This is the spacer between a valve's stop ring and its stator; it also guides the rotor. Datum is the joint with the stop ring, plus toward the stator, whose flange seats at +12. Both neighbours are about 40 mm across.

The stop ring's bore is 24.5 mm. In it the shaft's 23 mm head ends at -4.5. On the shaft follow a PEEK bearing ring, 20.92 mm across, from -4.5 to -2.4, and a PTFE lip seal, 21.2 mm free, up to 0. Both run in your part. Beyond them are pieces of 20 mm.

Three M4 screws pass at radius 15.25, at 30°, 150° and 270°, and clamp with more than 2,800 N. At the same radius, 2.5 mm dowels stand 3.25 mm out of the stop ring at 0° and 180°. The stator has 2.55 mm dowel holes, 4 mm deep, at 90° and 210°. Leaked solvent must drain outward at the stator joint, at 300°. Quantity 1,000.

The bearing ring and lip seal lie below the joint, so the guiding bore has to reach into the stop ring. A spigot of 24.3 mm does that. It is 4 mm long and stays 0.5 mm clear of the shaft's head.

One 21 mm bore runs right through. It leaves the bearing ring 0.08 mm of play, squeezes the seal's lips and clears the 20 mm pieces. A 0.5 mm chamfer at the spigot's end leads the lips in.

6061 aluminium, anodised, gives PEEK and PTFE a hard surface to run on. The ring is turned, then drilled from both sides. Holes of 4.5 mm pass the screws. The stop ring's dowels slip into 2.55 mm holes, 4 mm deep, and the stator's dowels are pressed into 2.48 mm holes.

A slot 3 mm wide and 0.5 mm deep in the stator face drains leaks, clear of the screws.

The model, in CadQuery:

```python
"""Stator ring."""

from math import cos, radians, sin
import cadquery as cq

M4_CLEAR = 4.5
DOWEL_PRESS = 2.48
DOWEL_SLIP = 2.55
DOWEL_DEPTH = 4
RING_EDGE = 0.5
VALVE_D = 40
RING_L = 12
BOLT_R = 15.25
BOLTS = (30, 150, 270)
MOUNTS, STATOR_PINS = (0, 180), (90, 210)
RING_BORE, SPIGOT_D, SPIGOT_L = 21, 24.3, 4
REED_AT = 300
SLOT_W = 3
DRAIN_DEPTH = 0.5


def polar(r, angle):
    return r * cos(radians(angle)), r * sin(radians(angle))


def circle_of(r, angles):
    return [polar(r, a) for a in angles]


ring = (
    cq.Workplane("XY")
    .circle(VALVE_D / 2)
    .extrude(RING_L)
    .edges("%CIRCLE")
    .chamfer(RING_EDGE)
)
spigot = cq.Workplane("XY").circle(SPIGOT_D / 2).extrude(-SPIGOT_L)
ring = ring.union(spigot).faces(">Z").workplane(origin=(0, 0, 0)).hole(RING_BORE)
ring = (
    ring.faces("<Z")
    .edges(cq.selectors.RadiusNthSelector(0))
    .chamfer(RING_EDGE)  # leads the isolation seal in
)

# drain for leaks
drain = (
    cq.Workplane("XY")
    .box(VALVE_D / 2, SLOT_W, 2 * DRAIN_DEPTH)
    .translate((BOLT_R, 0, RING_L))
    .rotate((0, 0, 0), (0, 0, 1), REED_AT)
)
ring = ring.cut(drain)

ring = (
    ring.faces(">Z")
    .workplane(origin=(0, 0, 0))
    .pushPoints(circle_of(BOLT_R, BOLTS))
    .hole(M4_CLEAR)
    .pushPoints(circle_of(BOLT_R, STATOR_PINS))
    .hole(DOWEL_PRESS)
)

mounts = (
    cq.Workplane("XY")
    .pushPoints(circle_of(BOLT_R, MOUNTS))
    .circle(DOWEL_SLIP / 2)
    .extrude(DOWEL_DEPTH)
)

result = ring.cut(mounts)
```
